Each of the two solenoids in a transfer switch needs a frame that leads the flux of one mains half wave round its coil and into an 8 x 6 mm plunger, which it pulls with at least 14 N. Along the plunger's line from the middle of its travel, the plunger's fork sweeps out to 9.15 mm, the taped coil, 15.6 mm wide, lies from 13.6 to 33.1 mm, the plunger's end comes to 32.7 mm, and a case rib stands at 37.25 mm to take the blows. Four plastic pegs of 1.88 mm locate the frame at 11.75 and 35.2 mm, 9.4 mm to each side of the line; the case's back wall is 11.3 mm from the line, the bobbin lets the plunger stray 0.2 mm sideways, and production takes 200,000 a year.

The flux rises and falls within 10 ms, so the frame is laminated to hold down eddy currents. The 0.5 mm electrical steel sheets are stamped and interlocked to 6 mm, the same thickness as the plunger.

The wall behind limits the width to 22.5 mm. The window is 16.2 x 19.7 mm, which gives the taped coil 0.3 mm at each side and 0.1 mm at each end. That leaves sides of 3.15 mm: together 2 x 3.15 x 6 = 38 mm² of iron, against 48 mm² in the plunger.

The front limb is 3.5 mm deep, with an opening 8.8 mm wide. Its 0.4 mm gap on each side exceeds the plunger's play, but the coil can shift 0.3 mm too: with 0.2 + 0.3 = 0.5 mm the plunger can touch the limb, so rubbing is to be tested. The far end is closed by a 4 mm limb, which faces the plunger's end and pulls it.

Four 1.8 mm holes press onto the pegs with 0.08 mm of grip. They sit in the corners, outside the window, and come from the same die as the outline. The flux has to pass them as it turns the corner, and the front pair leaves the least iron: 1.28 mm inside each hole and 0.85 mm outside, together 2 x 2.13 x 6 = 26 mm². A pull of 14 N takes 0.86 T in the plunger's 48 mm², and so 1.6 T beside these holes even without leakage, which is close to saturation. The pull is therefore to be measured on a sample before the die is made, with the plunger at the start of its stroke, 10.6 mm from the far limb.

The part in build123d (millimetres):

```python
"""Yoke. y runs along the plunger's line from the front face, which stands 10 mm from the middle of the plunger's travel; z = 0 is the middle of the stack."""

from build123d import *

CORE_W = 8
CORE_T = 6
YOKE_W = 22.5
YOKE_WINDOW = 16.2
YOKE_FRONT = 3.5
YOKE_BACK = 4
COIL_L = 17.5
BOBBIN_T = 0.8
BOBBIN_L = COIL_L + 2 * BOBBIN_T
BORE_PLAY = 0.4
YOKE_PEG = 1.8
WRAP_T = 0.2
WINDOW_L = BOBBIN_L + 2 * WRAP_T + 0.2
YOKE_L = YOKE_FRONT + WINDOW_L + YOKE_BACK
YOKE_HOLES = [(u, v) for u in (-9.4, 9.4) for v in (YOKE_FRONT / 2, YOKE_L - YOKE_BACK / 2)]


def box(u0, u1, v0, v1, mode=Mode.ADD):
    """Sketches a rectangle by its edges."""
    with Locations(((u0 + u1) / 2, (v0 + v1) / 2)):
        Rectangle(abs(u1 - u0), abs(v1 - v0), mode=mode)


def discs(points, d, mode=Mode.ADD):
    """Sketches a circle at each point."""
    with Locations(*points):
        Circle(d / 2, mode=mode)


with BuildPart() as yoke:
    with BuildSketch():
        with Locations((0, YOKE_L / 2)):
            RectangleRounded(YOKE_W, YOKE_L, 1)
        box(-YOKE_WINDOW / 2, YOKE_WINDOW / 2, YOKE_FRONT, YOKE_FRONT + WINDOW_L, Mode.SUBTRACT)
        Rectangle(CORE_W + 2 * BORE_PLAY, 3 * YOKE_FRONT, mode=Mode.SUBTRACT)
        discs(YOKE_HOLES, YOKE_PEG, Mode.SUBTRACT)
    extrude(amount=CORE_T / 2, both=True)

result = yoke.part
```
